This part joins a motor shaft to the ring magnet that drives a sealless pump. Distances run forward from the front face of the motor's front bearing.

- Bearing: inner ring 6 mm bore and 10.2 mm outside; outer ring starts at 10.8 mm. Its housing has a 14 mm hole and ends at 2 mm.
- Shaft: 5.97 mm, ending at 16 mm, with a flat 0.5 mm deep and 5 mm long centred at 6.5 mm. 
- Frame plate: from 10.5 to 13 mm, with a 23 mm hole.
- Magnet: ferrite, 49 mm outside, 36.5 mm bore, 18 mm long, rear face at 21.5 mm.
- Stationary cup inside the magnet: up to 34.8 mm across, floor at 17.5 mm, flange at 40.5 mm.
- Fixed bosses outside: nothing beyond 28 mm radius.

It turns at 2,670 rpm in dry air and passes up to 0.18 N·m, when the magnets slip. Build rate is 20,000 a year.

A cup on a long hub suits die casting, so I use A380 and machine only the hub, magnet seat, bore and a tapped hole. Cutting seat and bore in one chucking keeps the magnet concentric with the shaft.

The hub's end is a 9 mm stop, 3 mm long. It passes through the bearing housing and touches only the 10.2 mm inner ring, so pushing the carrier home sets the magnet's position. Ahead of the housing's face the hub grows to 15 mm, which gives an M4 set screw 4.5 mm of thread. At 0.18 N·m the screw holds about 0.18 / 0.0025 = 72 N on the flat.

Ferrite chips if pressed, so the seat is 0.05 mm larger in radius than the magnet and the ring is cemented. The wall round it is about 2.5 mm and reaches 27.25 mm radius, inside the fixed bosses. A dish 5 mm deep behind the magnet leaves 1 mm to the cup's floor.

CAD program (OpenSCAD, mm):

```openscad
// Magnet carrier. Pushed home, the end of its hub stops on the front bearing's inner ring.
// z runs forward from the magnet's rear face, which lies 21.5 mm ahead of that bearing's front face.
// Sizes that end in _AT are measured forward from the back of the frame plate instead.

$fn = 180;

IMPELLER_AT = 9.5;
CAP_T = 1.5;
DRIVE_D = 49;
DRIVE_BORE = 36.5;
MAGNET_L = 18;
CARRIER_WALL = 2.5;
CARRIER_DISH = 5;
CARRIER_HUB_R = 7.5;
CARRIER_GRIP = 11.5;
STOP_D = 9;
STOP_L = 3;
SET_SCREW_Z = -15;
GLUE_GAP = 0.05;
STACK_AT = -24.5;
SEAT_FLOOR = 14;
BEARING_BORE = 6;
BEARING_W = 6;
MAGNET_AT = IMPELLER_AT + CAP_T;
FRONT_BEARING_AT = STACK_AT + SEAT_FLOOR - BEARING_W;
CARRIER_HUB_L = MAGNET_AT - FRONT_BEARING_AT - BEARING_W;

seat_r = DRIVE_D / 2 + GLUE_GAP;
dish_r = DRIVE_BORE / 2 + 1;
back = -CARRIER_DISH - CARRIER_WALL;

function xy(p) = [p[0], p[1]];
function unit(v) = v / norm(v);

// The arc that rounds corner p, between its neighbours a and b, to radius r.
function arc(a, p, b, r, steps = 16) =
    let (
        u = unit(a - p),
        v = unit(b - p),
        half = acos(u * v) / 2,
        centre = p + unit(u + v) * r / sin(half),
        start = p + u * r / tan(half) - centre,
        from = atan2(start[1], start[0]),
        sweep = sign(cross(-u, v)) * (180 - 2 * half)
    )
    [for (i = [0 : steps]) centre + r * [cos(from + sweep * i / steps), sin(from + sweep * i / steps)]];

// A closed figure through [u, v] or [u, v, corner radius]; a half section to revolve.
module outline(points) {
    n = len(points);
    polygon([
        for (i = [0 : n - 1])
            let (p = points[i])
            each len(p) == 3
                ? arc(xy(points[(i + n - 1) % n]), xy(p), xy(points[(i + 1) % n]), p[2])
                : [p]
    ]);
}

module carrier() {
    difference() {
        rotate_extrude()
            outline([
                [seat_r, MAGNET_L],
                [seat_r + CARRIER_WALL + 0.2, MAGNET_L],
                [seat_r + CARRIER_WALL - 0.3, -CARRIER_WALL, 1.5],
                [dish_r + CARRIER_WALL, -CARRIER_WALL, 1],
                [dish_r + CARRIER_WALL - 0.4, back, 2],
                [CARRIER_HUB_R + 0.8, back, 1.5],
                [CARRIER_HUB_R + 0.6, CARRIER_GRIP - CARRIER_HUB_L],
                [CARRIER_HUB_R, CARRIER_GRIP - CARRIER_HUB_L],
                [CARRIER_HUB_R, STOP_L - CARRIER_HUB_L],
                [STOP_D / 2, STOP_L - CARRIER_HUB_L],
                [STOP_D / 2, -CARRIER_HUB_L],
                [BEARING_BORE / 2, -CARRIER_HUB_L],
                [BEARING_BORE / 2, -CARRIER_DISH],
                [dish_r - 0.5, -CARRIER_DISH, 1],
                [dish_r, 0],
                [seat_r, 0]
            ]);
        translate([0, 0, SET_SCREW_Z])
            rotate([90, 0, 0])
                cylinder(r = 2, h = 2 * CARRIER_HUB_R);  // M4 set screw
    }
}

carrier();
```
